- The body of a brush that paddles a small boat and combs the mud. It turns around a fixed 6 mm axle.
- Datum: the boat's centre plane, distances outboard along the axle.
- Driven by a hub, 14.95 mm across, that ends at 178. Its 3 mm key lies from 140 to 150 and stands to a radius of 8.7 mm. A dimple for an M3 set screw is in line with it at 154.5. A steel sleeve on the hub, 17 mm across, runs in the shaft seals and ends at 135.5; the tube must clear it.
- A fixed collar with a 26 mm mouth ends at 137. Shaft seals end inside it at 133 and must be kept from weed.
- A plain bush, 8 mm outside, 9 mm deep under its flange, supports the far end; the flange's seat is at 341.5. A fixed float holder begins at 344.
- 36 tines snap in from outside: 12 stations from 146 at 17.2 mm pitch, three to each, alternate ones turned 60 degrees. Their necks are 4 x 6 mm and grip between radii of 10.6 and 13 mm. Inside, barbs stand 0.7 mm proud of the neck at both ends of its 4 mm side and reach in to a radius of 8.6 mm; outside, round feet of 7.6 mm rest on the tube.
- Torque 0.55 N m, peak 1.1. Muddy water. 40 a year.

Thirty-six slots in six directions would need many setups on a milled tube. Nylon powder printing gives them for nothing, and PA12 stands water and knocks.

The tube is 26 mm across with a 2.4 mm wall, as the tines' necks require. Inside its driven end a boss, 22.5 mm long, fits the hub. Pockets in it leave room for the first three barbs. The boss bore and the bush's seat sinter small and are reamed in line, so the tube runs true.

At peak torque the key pushes with about 136 N on 7 x 1.2 mm of nylon, or 16 MPa, which is safe. The keyway is closed at its outer end, so the tube stops on the key as it slides on. A set screw in a brass insert then holds it.

A skirt of 25 mm reaches into the collar's mouth with 0.5 mm of gap and keeps weed from the seals. Three 4 mm holes in the end wall drain the tube. The ninth station has a 33 mm swelling with wells for the tines' feet.

The model, in build123d:

```python
"""Rotor tube. z is the distance from the centre plane."""

import math
from build123d import *

UP = Align.CENTER, Align.CENTER, Align.MIN
DOWN = Align.CENTER, Align.CENTER, Align.MAX
TUBE_D, TUBE_X, TUBE_END, TUBE_SEAM = 26, 138, 341.5, 312
TUBE_BORE, TUBE_CAP, DRAIN_D = 21.2, 2, 4
SKIRT_D, SKIRT_L, SKIRT_BORE = 25, 4, 18.5  # runs in the collar's mouth, and keeps weed from the seals
BOSS_X, BOSS_END, BOSS_BORE = 136, 158.5, 15
STATION_X, STATION_PITCH, STATIONS, TINES_ROUND = 146, 17.2, 12, 3
SOCKET_FOOT = 7.6
SOCKET_NECK = (4, 6)
SOCKET_BARB = 0.7
SLEEVE_STATION, SLEEVE_L, SLEEVE_D, SLEEVE_TIP_D = 8, 26, 33, 29
ROTOR_KEY_X, ROTOR_SCREW_X, ROTOR_SCREW_TURN = 145, 154.5, 120  # between two tines of the first station
BEARING_BORE = 15
DIMPLE = (3.2, 1)
BUSH_D = 8
BUSH_L = 10
BUSH_T = 1
KEY_W = 3
KEY_L = 10
KEY_WAY = 1.4
FRAME_PLAY = 0.3


def turned(*outline):
    """Half a section, from (diameter, z) corners, to revolve about z."""
    with BuildSketch(Plane.XZ) as section:
        with BuildLine():
            Polyline(*[(d / 2, z) for d, z in outline], close=True)
        make_face()
    return section.sketch


def radial(z, angle):
    """A plane on the z axis that looks outward at that angle."""
    return Plane((0, 0, z), x_dir=(0, 0, 1), z_dir=(math.cos(math.radians(angle)), math.sin(math.radians(angle)), 0))


def station_angles(station):
    """Three tines to a station; every other station is turned by half a step."""
    return [(k + (STATIONS - 1 - station) % 2 / 2) * 360 / TINES_ROUND for k in range(TINES_ROUND)]


def station_x(station):
    return STATION_X + station * STATION_PITCH


KEYWAY_TO = BEARING_BORE / 2 + KEY_WAY

bulge, skirt, seat = station_x(SLEEVE_STATION) - SLEEVE_L / 2, TUBE_X - SKIRT_L, TUBE_END + BUSH_T - BUSH_L
spokes = lambda k: [radial(station_x(k), a) for a in station_angles(k)]
with BuildPart() as tube:
    revolve(turned((BOSS_BORE + 1, BOSS_X), (TUBE_BORE, BOSS_X), (TUBE_BORE, BOSS_END), (BOSS_BORE, BOSS_END), (BOSS_BORE, BOSS_X + 0.5)), Axis.Z)
    with Locations(*spokes(0)):  # room in the boss for three barbs
        Box(SOCKET_NECK[0] + 2 * SOCKET_BARB + 0.6, SOCKET_NECK[1] + 0.6, TUBE_D, align=UP, mode=Mode.SUBTRACT)
    revolve(turned((TUBE_D, bulge), (SLEEVE_D - 1, bulge), (SLEEVE_D, bulge + 0.5), (SLEEVE_D, bulge + SLEEVE_L - 9), (SLEEVE_TIP_D, bulge + SLEEVE_L), (TUBE_D, bulge + SLEEVE_L)), Axis.Z)
    with Locations(*spokes(SLEEVE_STATION)):  # wells in the sleeve for three feet
        Cylinder(SOCKET_FOOT / 2 + FRAME_PLAY, SLEEVE_D, align=UP, mode=Mode.SUBTRACT)
    revolve(turned((SKIRT_BORE, skirt), (SKIRT_D - 1, skirt), (SKIRT_D, skirt + 0.5), (SKIRT_D, TUBE_X), (TUBE_D, TUBE_X), (TUBE_D, TUBE_SEAM - 0.5), (TUBE_D - 0.8, TUBE_SEAM),
                   (TUBE_D, TUBE_SEAM + 0.5), (TUBE_D, TUBE_END), (BUSH_D + 0.6, TUBE_END), (BUSH_D, TUBE_END - 0.3), (BUSH_D, seat), (BUSH_D + 4, seat), (BUSH_D + 4, TUBE_END - TUBE_CAP),
                   (TUBE_BORE, TUBE_END - TUBE_CAP), (TUBE_BORE, BOSS_X), (SKIRT_BORE, BOSS_X)), Axis.Z)
    with BuildSketch(*[plane.offset(BOSS_BORE / 2 - 1) for k in range(STATIONS) for plane in spokes(k)]):
        RectangleRounded(*SOCKET_NECK, 1)
    extrude(amount=TUBE_D / 2, mode=Mode.SUBTRACT)
    with Locations((0, 0, TUBE_END)), PolarLocations((TUBE_BORE - DRAIN_D) / 2 - 0.2, TINES_ROUND, 180 / TINES_ROUND):
        Cylinder(DRAIN_D / 2, TUBE_CAP, align=DOWN, mode=Mode.SUBTRACT)
    with Locations(radial(ROTOR_KEY_X + KEY_L / 2, ROTOR_SCREW_TURN)):  # the keyway's end stops on the key
        Box(2 * KEY_L, KEY_W + 0.1, KEYWAY_TO, align=(Align.MAX, Align.CENTER, Align.MIN), mode=Mode.SUBTRACT)
    with Locations(radial(ROTOR_SCREW_X, ROTOR_SCREW_TURN).offset(TUBE_D / 2)):
        Cylinder(2, 4, align=DOWN, mode=Mode.SUBTRACT)  # for an insert M3
        Cylinder(DIMPLE[0] / 2, TUBE_D / 2, align=DOWN, mode=Mode.SUBTRACT)

result = tube.part
```
